A low cart-carrying robot has two rocking suspension arms. Each swings between a pair of uprights on the frame; this is one of them. Datum: y = 0 at the drive axle, z = 0 on top of the base plate.

- Hold a 20 mm pivot pin at y = 115, z = 35.
- Hold a 12 mm travel-limiting pin at y = 180, z = 35.
- Stand on a 10 mm steel base plate, which may be slotted to locate it.
- Carry half of the pivot's 2.5 kN, doubled for shocks at floor sills.
- Stay clear of the drive wheel, 80 mm in radius about y = 0, z = 45, which moves 7 mm up and down, and of the front castor beyond y = 215.
- Stay below the deck at z = 96.
- Keep both pins in line with the opposite upright.
- Dry indoor use; 1,600 a year.

Two pin holes in one plane and a straight foot make this a flat plate, so I laser-cut it from 10 mm S235 and weld it down. The shock load is 5 kN on the pair, 2.5 kN here. Over 20 mm of pin and the 9.2 mm of bore left between its chamfers, that is 14 MPa.

The plate runs from y = 88 to 200, which leaves 8 mm to the wheel and 15 mm to the castor. It is 62 mm high at the pivot, so 17 mm of steel stands above that hole and the same beside it. The top falls to 54 mm toward the lighter limiting pin, and the two upper corners are rounded to 16 mm.

A tab 60 mm long and 6 mm deep drops into the base plate's slot and sets the position before welding. Welding still pulls the plates a little, so the holes are reamed in line through both afterwards. Chamfers of 0.4 mm lead the pins in.

The model, in FreeCAD:

```python
"""Cheek. One side of a rocker's clevis, drawn in y and z."""

import FreeCAD as App
import Part
from FreeCAD import Vector

CLEARANCE = 25
PIVOT_Y = 115
PIVOT_Z = 70
PIVOT_D = 20
LIMIT_Y = 180
LIMIT_D = 12
BASE_T = 10
TAB_L = 30
TAB_H = 6
BASE_Z = CLEARANCE + BASE_T
CHEEK_T = 10
CHEEK_Y0 = 88
CHEEK_Y1 = 200
CHEEK_H = 62
CHEEK_Y = (CHEEK_Y0 + CHEEK_Y1) / 2
LEAD_IN = 0.4

points = [(CHEEK_Y0, 0), (CHEEK_Y1, 0), (CHEEK_Y1, CHEEK_H - 8), (PIVOT_Y, CHEEK_H), (CHEEK_Y0, CHEEK_H)]
outline = Part.makePolygon([Vector(x, y, -CHEEK_T / 2) for x, y in points + points[:1]])
cheek = Part.Face(outline).extrude(Vector(0, 0, CHEEK_T))

corners = [
    e for e in cheek.Edges
    if abs(e.CenterOfMass.z) < 1 and e.CenterOfMass.y > 1 and abs(e.CenterOfMass.x - PIVOT_Y) > 1
]
cheek = cheek.makeFillet(16, corners)

tab = Part.makeBox(2 * TAB_L, TAB_H, CHEEK_T, Vector(CHEEK_Y - TAB_L, -TAB_H, -CHEEK_T / 2))
cheek = cheek.fuse(tab).removeSplitter()

for y, d in ((PIVOT_Y, PIVOT_D), (LIMIT_Y, LIMIT_D)):
    cheek = cheek.cut(Part.makeCylinder(d / 2, CHEEK_T, Vector(y, PIVOT_Z - BASE_Z, -CHEEK_T / 2)))

rims = [e for e in cheek.Edges if isinstance(e.Curve, Part.Circle) and e.isClosed()]
cheek = cheek.makeChamfer(LEAD_IN, rims)

result = cheek
Part.show(result)
```
